A robot's forearm tube bolts to the output of a hollow reducer through this piece, and turns with it by ±170°. Datum: the output face. The output is Ø62, with a recess Ø31 × 2 and eight M4 threads on Ø46. The reducer's hollow input, Ø26, stands 1 mm out of that face and turns 80 times as fast. The tube's flange is Ø102, with a spigot Ø76 × 3, twelve M5 holes on Ø92 and a Ø4 dowel; its joint face lies 17 mm out. Wrist cables pass through the middle in a sleeve that is fastened here: pilot Ø22, two M3 on Ø32. A fixed casting lies 1 mm behind the datum. In it a steel finger, 42.5 mm from the axis, must meet a hardened Ø6 pin held in this piece, at up to 74 N m. The finger is 6 mm thick and flush with the casting's face. Seen from the tube with the joint at zero, and counted anticlockwise from x, where an M4 and an M5 line up, the finger stands at 15°, the sleeve's first M3 at 22.5° and the tube's dowel at -15°; the pin belongs opposite the finger, so that both ways turn equally far. The casting has a zero mark at 54°, and one on this piece's rim must meet it. The joint also sees 181 N m of bending. It stays visible and unpainted; 300 a year.

Two bolt circles, Ø46 and Ø92, have to be joined over 17 mm, so it is a disc with a pocket. It is turned from 6061-T6 bar, drilled, and anodised because it stays in view.

The inner screws go in first, from the tube's side. A Ø58 pocket leaves a 6.5 mm web under their heads. Bending loads the worst of them with 2 × 181 / (8 × 0.023) = 2.0 kN, about half of what an M4 is tightened to. A spigot 1.8 mm high centres the ring in the output's recess, and the sleeve's pilot sits in the same web.

Outside the pocket the ring is solid, which the tube's threads need at 11.5 mm deep. The stop pin needs it too: 74 N m at 42.5 mm is 1.7 kN, so the pin is pressed 13 mm deep, midway between two threads. In the web it would have half that hold. The outside is Ø108.

The model, in CadQuery:

```python
"""Roll ring."""

import math
import cadquery as cq

PLAY = 0.04  # off the diameter of a spigot in an H7 bore
LEAD = 0.6  # lead-in chamfer
PITCH = {3: 0.5, 4: 0.7, 5: 0.8, 6: 1.0, 8: 1.25, 10: 1.5, 32: 1.5}
CLEAR = {3: 3.4, 4: 4.5, 5: 5.5, 6: 6.6, 8: 9, 10: 11, 16: 18}
DOWEL, DOWEL_LENGTH = 4, 12
DOWEL_PRESS = 0.01
STOP_PRESS = 0.02  # hardened m6 pins stand in holes reamed so far under size
MARK, MARK_DEPTH = 3, 1.5  # zero marks: a pair across each joint finds the motor's turn, and its encoder the angle within that turn


def polar(radius, angle):
    return radius * math.cos(math.radians(angle)), radius * math.sin(math.radians(angle))


def circle(d, count, start=0):
    return [polar(d / 2, start + 360 * k / count) for k in range(count)]


def drilled(face, points, d, depth):
    return cq.Workplane(face).pushPoints(points).circle(d / 2).extrude(-depth)


def tapped(face, points, size, depth):
    drill = drilled(face, points, size - PITCH[size], depth + 2 * PITCH[size])
    return drilled(face, points, size, depth).union(drill)


def reamed(face, points, d, depth):
    drill = drilled(face, points, round(d - 0.2, 1), depth + 1)
    return drilled(face, points, d, depth).union(drill)


def broken(points):
    """A profile of (r, z) points; a third number chamfers that corner."""
    out = []
    for before, p, after in zip(points[-1:] + points[:-1], points, points[1:] + points[:1]):
        if len(p) == 2:
            out.append(p)
            continue
        for q in (before, after):
            f = p[2] / math.dist(p[:2], q[:2])
            out.append((p[0] + (q[0] - p[0]) * f, p[1] + (q[1] - p[1]) * f))
    return out


HOLLOW_RECESS = (31, 2)
HOLLOW_SHAFT = 26
TUBE_FLANGE, TUBE_SPIGOT, TUBE_SPIGOT_LENGTH = 6, 76, 3
TUBE_CIRCLE, TUBE_COUNT = 92, 12

MARK_ANGLE = 126  # of the zero mark, clockwise from -x, over +y
FINGER_ANGLE = 15
ROLL_D, ROLL_T, ROLL_WEB, ROLL_POCKET, ROLL_SPIGOT = 108, 17, 6.5, 58, 1.8
ROLL_PIN, ROLL_PIN_LENGTH, ROLL_PIN_PROUD, ROLL_PIN_R = 6, 20, 7, 42.5  # opposite the stop finger
SLEEVE_PILOT = (22, 2)
ROLL_FACE = cq.Plane((0, 0, ROLL_T), (1, 0, 0), (0, 0, 1))
WEB_FACE = cq.Plane((0, 0, ROLL_WEB), (1, 0, 0), (0, 0, 1))
BACK_FACE = cq.Plane((0, 0, 0), (1, 0, 0), (0, 0, -1))
SEAT_Z = ROLL_T - TUBE_SPIGOT_LENGTH - 0.5
ROLL_PROFILE = [
    (SLEEVE_PILOT[0] / 2, SLEEVE_PILOT[1]),
    (HOLLOW_SHAFT / 2 + 0.5, SLEEVE_PILOT[1]),
    (HOLLOW_SHAFT / 2 + 0.5, -ROLL_SPIGOT),
    ((HOLLOW_RECESS[0] - PLAY) / 2, -ROLL_SPIGOT, 0.4),
    ((HOLLOW_RECESS[0] - PLAY) / 2, 0),
    (ROLL_D / 2, 0, 0.3),
    (ROLL_D / 2, ROLL_T, 0.5),
    (TUBE_SPIGOT / 2, ROLL_T, LEAD),
    (TUBE_SPIGOT / 2, SEAT_Z),
    (ROLL_POCKET / 2, SEAT_Z),
    (ROLL_POCKET / 2, ROLL_WEB),
    (SLEEVE_PILOT[0] / 2, ROLL_WEB, 0.5),
]

ROLL_BOLTS = drilled(WEB_FACE, circle(46, 8), CLEAR[4], ROLL_WEB + 0.5)

# Threads and dowel hole for the tube's flange
TUBE_THREADS = tapped(ROLL_FACE, circle(TUBE_CIRCLE, TUBE_COUNT), 5, 11.5)
TUBE_DOWEL = reamed(
    ROLL_FACE,
    [polar(TUBE_CIRCLE / 2, -180 / TUBE_COUNT)],
    DOWEL - DOWEL_PRESS,
    DOWEL_LENGTH - TUBE_FLANGE + 1,
)

ROLL_PIN_HOLE = reamed(
    BACK_FACE,
    [polar(ROLL_PIN_R, 180 - FINGER_ANGLE)],
    ROLL_PIN - STOP_PRESS,
    ROLL_PIN_LENGTH - ROLL_PIN_PROUD,
)
SLEEVE_THREADS = tapped(WEB_FACE, circle(32, 2, 22.5), 3, 4.3)

# The mark's drill starts 0.5 outside the rim
MARK_FACE = cq.Plane(
    (*polar(ROLL_D / 2 + 0.5, 180 - MARK_ANGLE), 8),
    (0, 0, 1),
    (*polar(1, 180 - MARK_ANGLE), 0),
)
ROLL_MARK = drilled(MARK_FACE, [(0, 0)], MARK, MARK_DEPTH + 0.5)

ring = (
    cq.Workplane("XZ")
    .polyline(broken(ROLL_PROFILE))
    .close()
    .revolve(360, (0, 0), (0, 1))
    .cut(ROLL_BOLTS)
    .cut(TUBE_THREADS)
    .cut(TUBE_DOWEL)
    .cut(ROLL_PIN_HOLE)
    .cut(SLEEVE_THREADS)
    .cut(ROLL_MARK)
)

result = ring
```
